An inverter board with 230 V mains and a 400 V link is mounted 5 mm above the floor of an earthed aluminium tray. Its solder pins point at that floor. Mains needs 3 mm of air to earthed metal, or solid insulation between. Design that insulation.

From the tray's centre, looking into it, x right and z up:
- floor: ±157.3 by ±112.3
- board: x −20 to 156, z ±109.5
- cooling seats, 33 × 37, to stay bare: x 61, z −24, 24 and 72
- bosses, 7.7 across with 0.8 root radii: (61, ±48), and x −15, 84.5 and 151.5 at z 0 and ±103.5
- pockets with coils: 54.7 × 106.7 about (118.75, −48), and 54.7 × 55.7 about (118.75, 73.5)
- outlet tabs, which pass with their wires through a round opening in the floor, 39.7 across about (25, −69.5): (15.5, −69.5), (34.5, −69.5) and (25, −59.5)

The floor may reach 75 °C. 50,000 a year.

Above bare metal the pins could stand only 5 − 3 = 2 mm proud. A solid film removes that limit, but only where it lies. Its windows, holes and edges leave some metal bare, and live pins must keep 3 mm of air to that in every direction. I use self-adhesive polycarbonate, 0.5 mm thick and of class V0. It stands 75 °C and is die-cut in one piece.

The film runs from x −23 to 156 and to z ±111, so it reaches past the board on the left, above and below. It stays 1.3 mm off the tray's walls.

The pockets' windows are 50 mm wide, so the film overhangs their metal edges by 2.4 mm; those edges face the pins too. One long window frees all three seats and the two bosses beside them. Separate holes would leave strips under 2 mm wide next to the upper boss.

The other bosses get 9.5 mm holes, which clear their root radii. At (84.5, 0) a closed hole would leave a strip of only 84.5 − 4.75 − 78.5 = 1.25 mm beside the long window, so a slot 9.5 mm wide opens it into the window. At x 151.5 such a hole would break through the film's edge, so I notch the edge there instead. A window of 32 × 26 mm passes the outlet's three tabs and their wires.

The part in build123d (millimetres):

```python
"""Mains insulator. A film on the tray's floor, under the pins of the inverter board; it overhangs the pockets' edges.
Drawn flat: x is the brief's x, y is the brief's z + 130.5. The floor is z = 0, and the board lies toward +z."""

import math
from build123d import *

HEIGHT = 255
BOTTOM = 3  # with half of HEIGHT, this sets the tray's centre at y = MID
MID = BOTTOM + HEIGHT / 2
SIDES = (1, -1)  # above and below the tray's centre
FIN_PITCH = 12.5
OUTLET_AT = (2 * FIN_PITCH, 61)
TRAY = (316, 226, 6)
TROUGH_W = 52
TROUGH_X = 9.5 * FIN_PITCH
FILM = 0.5
BOARD_BOSS = 7
PAD = (32, 36)
INVERTER_XS = (-20, 156)
BOSS_ZS = [MID + k * 103.5 for k in (-1, 0, 1)]
STAGE_X, STAGE_PITCH = 61, 48
CLAMP_ZS = [MID + s * STAGE_PITCH for s in SIDES]  # the two bosses in line with the cooling seats
INVERTER_SCREWS = [(STAGE_X, z) for z in CLAMP_ZS] + [(x, z) for x in (-15, 84.5, 151.5) for z in BOSS_ZS]
STAGE_ZS = [MID + (k - 1.5) * STAGE_PITCH for k in range(4)]
TAB_WINDOW, TAB_WINDOW_AT = (32, 26, 4), (OUTLET_AT[0], OUTLET_AT[1] + 4)  # the outlet's wires pass the inverter board here
TRANSFORMER = (TROUGH_X, STAGE_ZS[3] + 1.5)
TRACKER_TROUGH, FILTER_TROUGH, TRANSFORMER_TROUGH = TROUGHS = [(-TROUGH_X, MID, 200), (TROUGH_X, MID - STAGE_PITCH, 104), (*TRANSFORMER, 53)]  # x, z, length
DOWN = (Align.CENTER, Align.CENTER, Align.MAX)


def tan(degrees):
    return math.tan(math.radians(degrees))


def level(z):
    """Sketch in x and y."""
    return Plane.XY.offset(z)


def to_top(spots, z):
    return [Location((x, y, z)) for x, y in spots]


def rect(w, h, r=0, u=0, v=0):
    return span(u - w / 2, u + w / 2, v - h / 2, v + h / 2, r)


def span(u0, u1, v0, v1, r=0):
    return [(u0, v0, r), (u1, v0, r), (u1, v1, r), (u0, v1, r)]


def outline(plane, corners, inset=0.0):
    """The face within corners (u, v, radius), moved inward by inset."""
    if sum(a[0] * b[1] - a[1] * b[0] for a, b in zip(corners, corners[1:] + corners[:1])) < 0:
        corners = corners[::-1]
    points, turns, edges = [Vector(c[0], c[1]) for c in corners], [], []
    for k, corner in enumerate(corners):
        a, b = (points[k] - points[k - 1]).normalized(), (points[(k + 1) % len(points)] - points[k]).normalized()
        half = math.atan2(a.cross(b).Z, a.dot(b)) / 2
        way, inward = math.copysign(1, half), Vector(-(a + b).Y, (a + b).X).normalized()
        tip = points[k] + inward * (inset / math.cos(half))
        r = max(corner[2] - way * inset, 0.3) if any(corner[2:]) else 0
        reach = r * abs(math.tan(half))
        turns.append((tip - a * reach, tip + inward * (way * r * (1 / math.cos(half) - 1)), tip + b * reach, r))
    for k, (start, middle, end, r) in enumerate(turns):
        if (start - turns[k - 1][2]).length > 1e-6:
            edges.append(Edge.make_line(turns[k - 1][2], start))
        if r:
            edges.append(Edge.make_three_point_arc(start, middle, end))
    return plane * Face(Wire(edges))


def flank(a, b):
    """The face between two like edges."""
    if a.geom_type == GeomType.LINE:
        return Face(Wire.make_polygon([a @ 0, a @ 1, b @ 1, b @ 0]))
    if (b.arc_center - a.arc_center).cross(a.normal()).length > 1e-6:
        return Face.make_surface_from_curves(a, b)
    return Face.revolve(Edge.make_line(a @ 0, b @ 0), math.degrees(a.length / a.radius), Axis(a.arc_center, (a @ 0 - a.arc_center).cross(a % 0)))


def tapered(wide, narrow, mode=Mode.ADD):
    """The solid between two like outlines, with flat and conical sides."""
    add(Solid(Shell([wide, narrow, *map(flank, wide.edges(), narrow.edges())])), mode=mode)


def prism(corners, plane, start, end, draft=0, inset=0.0, mode=Mode.ADD):
    """Extrudes an outline from start to end; a positive draft narrows it on the way."""
    face, way = outline(plane(start), corners, inset), plane(end).origin - plane(start).origin
    if draft:
        tapered(face, outline(plane(end), corners, inset + way.length * tan(draft)), mode)
    else:
        extrude(face, way.length, dir=way.normalized(), mode=mode)


def bores(places, d, depth):
    with Locations(*places):
        Cylinder(d / 2, depth, align=DOWN, mode=Mode.SUBTRACT)


hole, half = BOARD_BOSS + 3.5, TRAY[1] / 2 - 2
left, right, notch = INVERTER_XS[0] - 3, INVERTER_XS[1], INVERTER_SCREWS[-1][0] - hole / 2
upper = [(notch, hole / 2), (right, hole / 2), (right, BOSS_ZS[-1] - MID - hole / 2), (notch, BOSS_ZS[-1] - MID - hole / 2), (notch, half), (left, half)]
with BuildPart() as film:
    prism([(x, MID + v, 2) for x, v in upper] + [(x, MID - v, 2) for x, v in upper[::-1]], level, 0, FILM)
    seats = span(STAGE_X - PAD[0] / 2 - 2, STAGE_X + PAD[0] / 2 + 1.5, min(CLAMP_ZS) - hole / 2, STAGE_ZS[-1] + PAD[1] / 2 + 2, 2)
    near, r = INVERTER_SCREWS[6], (hole - 1) / 2  # the boss beside the long window, whose hole opens into it
    seats[2:2] = [(seats[1][0], near[1] - r, 2), (near[0] + r, near[1] - r, r), (near[0] + r, near[1] + r, r), (seats[1][0], near[1] + r, 2)]
    for window in [seats, rect(*TAB_WINDOW, *TAB_WINDOW_AT)] + [rect(TROUGH_W - 2, long - 2, 2, x, z) for x, z, long in TROUGHS[1:]]:
        prism(window, level, 0, FILM, mode=Mode.SUBTRACT)
    bores(to_top([(x, z) for x, z in INVERTER_SCREWS if x < notch and x != STAGE_X and (x, z) != near], FILM), hole - 1, FILM)

result = film.part
```
